- Turns a subsea gripper 90° each way from the middle. Oil at up to 70 bar pushes on one end or the other.
- It slides in a 14 mm aluminium bore. Datum: the bore's middle, where the pinion's axis crosses it.
- Pinion: stainless steel, module 1.25, 16 teeth, 20°, 13 mm wide. Its axis is 12.5 mm from the bore's axis.
- The pinion's window opens the bore for 10.7 mm to each side of the middle. No seal may cross it in service.
- The smooth bore ends 47 mm from the middle on each side. Flat plugs close it at 53 mm and serve as the end stops.
- Oil enters just inside the plugs and must be able to restart the piston from either stop.
- Twelve a year.

A quarter turn of a 20 mm pitch circle is 15.7 mm of travel each way. With the plugs at 53 mm, the piston can measure 37.2 mm from middle to tip: a body of 67 mm with a 3.7 mm nose at each end.

The noses are 8 mm across. When one rests on its plug, a ring of 104 mm² stays open to the oil, enough to push off with 730 N.

The O-rings sit 29.5 mm from the middle. They travel between 13.8 and 45.2 mm, so they pass neither the window nor the end of the smooth bore.

Bronze runs against stainless teeth without galling. The body is turned and grooved, then a 51 mm flat is milled and 13 tooth gaps are cut. The pitch line lies 2.5 mm off the axis, to suit the pinion. At 70 bar the 14 mm piston gives 1,070 N, or 10.7 N m before friction.

The part in CadQuery (millimetres):

```python
"""Rack piston."""

import math
import cadquery as cq

GROOVE = {1.5: (1.2, 2), 2: (1.6, 2.7), 3: (2.4, 4)}  # O-ring cord: depth and width, ISO 3601-2
PLAY = 0.04  # off a shaft or spigot
MODULE = 1.25
RACK_D = 14
RACK_L = 67
RACK_PITCH_LINE = 2.5
RACK_FLAT = 51
RACK_GAPS = 13
RACK_STOP = (8, 3.7)


def ring_groove(r, z, cord):
    """Profile corners of an O-ring groove about z, for a profile that runs up along z."""
    depth, width = GROOVE[cord]
    root = r - depth
    return [(r, z - width / 2), (root, z - width / 2), (root, z + width / 2), (r, z + width / 2)]


RACK_RING = 29.5

r, half, step, flank = (RACK_D - PLAY) / 2, RACK_L / 2, math.pi * MODULE, math.tan(math.radians(20))
stop, tip = RACK_STOP[0] / 2, half + RACK_STOP[1]
end = [*ring_groove(r, RACK_RING, 1.5), (r, half - 0.7), (r - 0.5, half), (stop, half), (stop, tip), (0, tip)]
rack = (
    cq.Workplane("XZ")
    .polyline([(u, -v) for u, v in end[::-1]] + end)
    .close()
    .revolve(360, (0, 0, 0), (0, 1, 0))
)

flat = (
    cq.Workplane("XY")
    .box(RACK_D, 2 * RACK_D, RACK_FLAT, centered=(False, True, True))
    .translate((RACK_PITCH_LINE + MODULE, 0, 0))
)
rack = rack.cut(flat)

gap = (
    cq.Workplane("XZ")
    .polyline([
        (RACK_PITCH_LINE + h * MODULE, s * (step / 4 + h * MODULE * flank))
        for h, s in ((-1.25, -1), (1.1, -1), (1.1, 1), (-1.25, 1))
    ])
    .close()
    .extrude(RACK_D, both=True)
)
for i in range(RACK_GAPS):
    rack = rack.cut(gap.translate((0, 0, (i - (RACK_GAPS - 1) / 2) * step)))

result = rack
```
